A hand lever turns this shaft, which drives a 19 mm wide rack (module 2, 20°) with 4.9 kN in a bench press; friction included, it carries about 80 N·m, and 5,000 are needed a year. Measured along the shaft from the rack's centre, it runs in greased iron bores of 28 mm, from 41 mm on the lever's side to 10.2 mm beyond the centre, and of 18 mm from there to 32 mm, with the rack's pitch line 11.8 mm from the shaft's axis. The 14 mm lever crosses at 78 mm and is clamped by an M8 stud along the axis, a 14 mm long collar with an M6 set screw sits 0.2 mm beyond the far bore, and the shaft must go in from the lever's side and move the rack 69 mm a revolution.

Sixty-nine millimetres a turn means an 11 mm pitch radius: eleven teeth of module 2. So few teeth would be undercut, so they have a profile shift of 0.4. Their 27 mm tips still pass through the 28 mm bore, and their far end face stops on the step between the bores.

The shaft is 42CrMo4, turned from pre-hardened bar, with hobbed and hardened teeth and ground journals of 27.94 and 17.94 mm. An 18 mm neck and a 30° cone beside the teeth let the hob run out; a small undercut on the other side does it for the grinding wheel.

The neck sees about 100 MPa of bending, the hand's pull included, and 16 × 80,000 / (π × 18³) = 70 MPa of torsion, which this steel carries easily.

The lever's hole is 14.25 mm, with 6.8 mm of steel on either side. The M8 thread opens into it. A flat 1 mm deep takes the collar's screw.

The part in FreeCAD (millimetres):

```python
"""Pinion shaft."""

import FreeCAD as App
import Part
from FreeCAD import Vector
from math import acos, cos, pi, radians, sin, tan

M8 = 8
MODULE, PRESSURE = 2, 20
TEETH, SHIFT, BACKLASH, ROOT_R, TIP_CUT = 11, 0.4, 0.2, 0.7, 0.3
PITCH = pi * MODULE
PITCH_R = MODULE * TEETH / 2
TIP_R = PITCH_R + (1 + SHIFT) * MODULE - TIP_CUT
BORE_D, PLAY, HUB_END, CHAMFER = 28, 0.06, 94, 1
SMALL_BORE_D, SMALL_END, END_PLAY = 18, 48, 0.4
FACE_W, NECK_D, NECK_L, NECK_R, NECK_SLOPE = 20, 18, 8, 2, 30  # the neck and its cone let the hob run out
UNDERCUT_D, UNDERCUT_W, UNDERCUT_RAMP, UNDERCUT_R = 16.8, 3, 2, 0.6  # lets the grinding wheel run out
FLAT_W = 8
FLAT_DEPTH = 1
COLLAR_L = 14
FAR_BOSS_END = 32
LEVER_HOLE_D = 14.25
LEVER_Y = 78
COLLAR_Y = FAR_BOSS_END + END_PLAY / 2 + COLLAR_L / 2


def tooth_gap():
    """The gap between two involute teeth, centred on +x."""
    base_r, root_r = PITCH_R * cos(radians(PRESSURE)), PITCH_R - (1.25 - SHIFT) * MODULE
    width = PITCH / 2 - 2 * SHIFT * MODULE * tan(radians(PRESSURE)) + BACKLASH

    def involute(r):
        return tan(acos(base_r / r)) - acos(base_r / r)

    def flank(r):
        angle = width / 2 / PITCH_R - involute(PITCH_R) + involute(max(r, base_r))
        return r * cos(angle), r * sin(angle)

    side = [flank(base_r + (TIP_R + 0.3 - base_r) * (k / 6) ** 1.5) for k in range(7)]
    curve = Part.BSplineCurve()
    curve.interpolate([Vector(x, y, 0) for x, y in side])
    upper = curve.toShape()
    lower = upper.mirror(Vector(0, 0, 0), Vector(0, 1, 0))

    (x0, y0), (x1, y1) = side[0], side[-1]
    root_y = flank(root_r)[1]
    root = Part.makePolygon([Vector(x0, -y0, 0), Vector(root_r, -root_y, 0), Vector(root_r, root_y, 0), Vector(x0, y0, 0)])
    top = Part.makePolygon([Vector(x1, y1, 0), Vector(TIP_R + MODULE, 0, 0), Vector(x1, -y1, 0)])

    length = FACE_W / 2 + NECK_R
    half = Part.Face(Part.Wire([root, upper, top, lower])).extrude(Vector(0, 0, length))
    corners = [e for e in half.Edges if e.BoundBox.ZLength > 1 and e.BoundBox.XMax < root_r + 0.01]
    half = half.makeFillet(ROOT_R, corners)
    return half.fuse(half.translated(Vector(0, 0, -length))).removeSplitter()


def rounded_profile(points, fillets):
    """The closed face through (radius, height) points, with some of its corners rounded."""
    corners = [Vector(x, 0, z) for x, z in points]
    edges, end = [], corners[0]
    for before, corner, after in zip(corners, corners[1:], corners[2:] + corners[:1]):
        radius = fillets.get((corner.x, corner.z))
        if radius is None:
            edges.append(Part.LineSegment(end, corner).toShape())
            end = corner
            continue
        back, ahead = (before - corner).normalize(), (after - corner).normalize()
        half_angle = back.getAngle(ahead) / 2
        start = corner + back * (radius / tan(half_angle))
        middle = corner + (back + ahead).normalize() * (radius / sin(half_angle) - radius)
        edges.append(Part.LineSegment(end, start).toShape())
        end = corner + ahead * (radius / tan(half_angle))
        edges.append(Part.Arc(start, middle, end).toShape())
    edges.append(Part.LineSegment(end, corners[0]).toShape())
    return Part.Face(Part.Wire(edges))


small, large = (SMALL_BORE_D - PLAY) / 2, (BORE_D - PLAY) / 2
neck, undercut = FACE_W / 2 + NECK_L, FACE_W / 2 + UNDERCUT_W
journal = neck + (large - NECK_D / 2) / tan(radians(NECK_SLOPE))

points = [
    (0, -SMALL_END), (small - CHAMFER, -SMALL_END), (small, CHAMFER - SMALL_END),
    (small, -undercut), (UNDERCUT_D / 2, UNDERCUT_RAMP - undercut),
    (UNDERCUT_D / 2, -FACE_W / 2), (TIP_R, -FACE_W / 2), (TIP_R, FACE_W / 2),
    (NECK_D / 2, FACE_W / 2), (NECK_D / 2, neck), (large, journal),
    (large, HUB_END - CHAMFER), (large - CHAMFER, HUB_END), (0, HUB_END),
]
fillets = {
    (NECK_D / 2, FACE_W / 2): NECK_R,
    (NECK_D / 2, neck): NECK_R,
    (UNDERCUT_D / 2, -FACE_W / 2): UNDERCUT_R,
}
shaft = rounded_profile(points, fillets).revolve(Vector(0, 0, 0), Vector(0, 0, 1), 360)

gap = tooth_gap()
for k in range(TEETH):
    shaft = shaft.cut(gap.rotated(Vector(0, 0, 0), Vector(0, 0, 1), (k + 0.5) * 360 / TEETH))

lever_hole = Part.makeCylinder(LEVER_HOLE_D / 2, 2 * BORE_D, Vector(0, -BORE_D, LEVER_Y), Vector(0, 1, 0))
shaft = shaft.cut(lever_hole)

screw_hole = Part.makeCylinder(M8 / 2, HUB_END - LEVER_Y, Vector(0, 0, LEVER_Y))
countersink = Part.makeCone(M8 / 2, (M8 + CHAMFER) / 2, CHAMFER / 2, Vector(0, 0, HUB_END - CHAMFER / 2))
shaft = shaft.cut(screw_hole).cut(countersink)

flat = Part.makeBox(
    BORE_D, BORE_D, FLAT_W,
    Vector(-BORE_D / 2, small - FLAT_DEPTH, -COLLAR_Y - FLAT_W / 2),
)
result = shaft.cut(flat).removeSplitter()
Part.show(result)
```
